A 70 mm steel mandrel carries rolls of up to 150 kg by their cores. It is fixed at its rear end and steadied 327 mm further forward by this part, which hangs between two flat straps.

From the mandrel's axis:
- The straps are 60 mm wide and 12 mm thick, with inner faces 80 mm apart. Their lower ends are 45 mm above the axis.
- Each strap has M10 screw holes 70 and 105 mm above the axis.
- The screws come from outside and reach 18 mm past the strap.
- On the bench this part is pushed over the mandrel from its free end; both then go up between the straps together.
- Load: the mandrel presses down with up to 10 kN.

Twelve a year, used indoors.

Cut from 25 mm S355 plate, the collar is an eye with a block above it. Plasma gives the outline; the bore, the threads and the block's sides are machined.

The block is 79.8 mm wide, for a gap of 80 mm between the straps. A block as wide as the gap would have no play to push it up between them, and a plasma-cut edge in this plate can be 1 mm out. So the block is cut with 2 mm more on each side than the model shows, and these sides are then milled to 0.2 mm less than the measured gap. The block then goes in, and the screws bend each strap by only 0.1 mm. It ends 125 mm above the axis, 20 mm past the upper screws. The M10 threads are blind and 20 mm deep from each side, in the middle of the plate's thickness. Four screws share 10 kN, or 2.5 kN each.

The eye has a 55 mm radius, which is wider than the block. This works because the straps end 45 mm above the axis, where the circle is already narrower than the gap. It leaves 20 mm of steel round the bore: 10 kN over two sections of 20 × 25 mm is 10 MPa.

The bore is 70.2 mm, with a lead-in on one side, so the mandrel slides through but is held closely.

The model, in FreeCAD:

```python
"""Mandrel collar, laid flat: z is the mandrel's axis, and y is up."""

from math import radians, sqrt, tan
import FreeCAD as App
import Part
from FreeCAD import Vector

BEAM_TUBE = (80, 120, 4, 8)
BEAM_Y = BEAM_TUBE[0] / 2
MANDREL_Z = 385
STRAP_BOLTS = (455, 490)
COLLAR_T, COLLAR_R, COLLAR_TOP, COLLAR_BORE = 25, 55, 125, 70.2
BLOCK_W = 2 * BEAM_Y - 0.2  # plasma-cut with 2 mm more on each side, then milled to 0.2 mm less than the measured gap
LEAD_IN = 1
PITCH = {3: 0.5, 4: 0.7, 5: 0.8, 6: 1, 8: 1.25, 10: 1.5, 12: 1.75, 16: 2, 20: 2.5, 24: 3}
X = Vector(1, 0, 0)
Z = Vector(0, 0, 1)


def drill(part, d, depth, at, up):
    return part.cut(Part.makeCylinder(d / 2, depth, at, -up))


def tap_blind(part, d, depth, at, up):
    """A thread of that depth, its core drilled three pitches on, with the drill's point."""
    core, floor = round(d - PITCH[d] + 0.01, 1) / 2, depth + 3 * PITCH[d]
    part = drill(part, d, depth, at, up)
    part = drill(part, 2 * core, floor, at, up)
    return part.cut(Part.makeCone(core, 0, core * tan(radians(31)), at - up * floor, -up))


def led_in_bore(part, d, depth, at, up):
    part = drill(part, d, depth, at, up)
    return part.cut(Part.makeCone(d / 2 + LEAD_IN, d / 2, LEAD_IN, at, -up))


half_w = BLOCK_W / 2
shoulder_y = sqrt(COLLAR_R**2 - half_w**2)  # where the block's sides meet the round
right, left = Vector(half_w, shoulder_y, 0), Vector(-half_w, shoulder_y, 0)
top_right, top_left = Vector(half_w, COLLAR_TOP, 0), Vector(-half_w, COLLAR_TOP, 0)
profile = Part.Wire([
    Part.Arc(left, Vector(0, -COLLAR_R, 0), right).toShape(),
    Part.LineSegment(right, top_right).toShape(),
    Part.LineSegment(top_right, top_left).toShape(),
    Part.LineSegment(top_left, left).toShape(),
])
collar = Part.Face(profile).extrude(Vector(0, 0, COLLAR_T))
collar = led_in_bore(collar, COLLAR_BORE, COLLAR_T, Vector(0, 0, COLLAR_T), Z)
for x in (-1, 1):
    for z in STRAP_BOLTS:
        collar = tap_blind(collar, 10, 20, Vector(x * BLOCK_W / 2, z - MANDREL_Z, COLLAR_T / 2), X * x)

result = collar
Part.show(result)
```
